Needed: the piece that closes a bearing stack on top of a fixed, hollow post. A robot's turret turns round this post on two bearings.

Take the post's top face as datum.
- The upper bearing, 30 × 42 × 7, ends 0.3 mm above it. Its inner ring must be clamped downward; the ring's face runs from Ø30 to about Ø34. The outer ring turns and mustn't be touched.
- The post has four tapped M3 holes on a Ø23 circle. Each screw pulls with up to 500 N.
- A cable liner, Ø13.8, comes up through the middle and ends 4.3 mm above the datum.

The clamp must stay tight for years without attention. We build ten arms a year.

The clamp has to hold its force, so plastic is out: it would creep under the screw heads. A plain ring turned from aluminium bar does the job, with its screw holes drilled in a jig.

The outside is 33.5 mm. That covers the inner ring from Ø30 outward and stays off the turning parts. The 14 mm bore lets the liner through. Because the post ends 0.3 mm low, the ring lands on the bearing and never on the post.

Thickness is 3 mm. The bore is free, so the ring bends across its radial sections, and the weakest go through the 3.4 mm holes: 16.75 − 7 − 3.4 = 6.35 mm of width is left there. Cut the ring through two opposite holes. The bearing pushes on each half with 1000 N, 10.1 mm from the cut if the push is spread evenly, and the screw in the middle of that half pulls with 500 N at 11.5 mm: (1000 × 10.1 − 500 × 11.5) / (2 × 6.35 × 3² / 6) = 228 MPa. That is just below the yield of 6061-T6, about 240 MPa. Where the push gathers near the screws, the stress at the holes is lower.

The part in FreeCAD (millimetres):

```python
"""Retainer. z = 0 is its underside, which lies 0.3 mm above the post's top face."""

import math
import FreeCAD as App
import Part
from FreeCAD import Vector

CLEAR = {2: 2.4, 2.2: 2.6, 2.9: 3.4, 3: 3.4, 4: 4.5, 8: 8.4}  # ISO 273 clearance holes
POST_BORE = 14
POST_COLLAR_D = 33.5
POST_PCD = 23
RETAINER_T = 3


def polar(radius, angle):
    return radius * math.cos(math.radians(angle)), radius * math.sin(math.radians(angle))


def ring_of(pcd, start=45):
    return [polar(pcd / 2, start + 90 * k) for k in range(4)]


def ring(outside, bore, length):
    turned = Part.makeCylinder(outside / 2, length)
    return turned.cut(Part.makeCylinder(bore / 2, length + 2, Vector(0, 0, -1)))


retainer = ring(POST_COLLAR_D, POST_BORE, RETAINER_T)
holes = [
    Part.makeCylinder(CLEAR[3] / 2, RETAINER_T + 2, Vector(x, y, -1))
    for x, y in ring_of(POST_PCD, 0)
]
retainer = retainer.cut(holes)

result = retainer
Part.show(result)
```
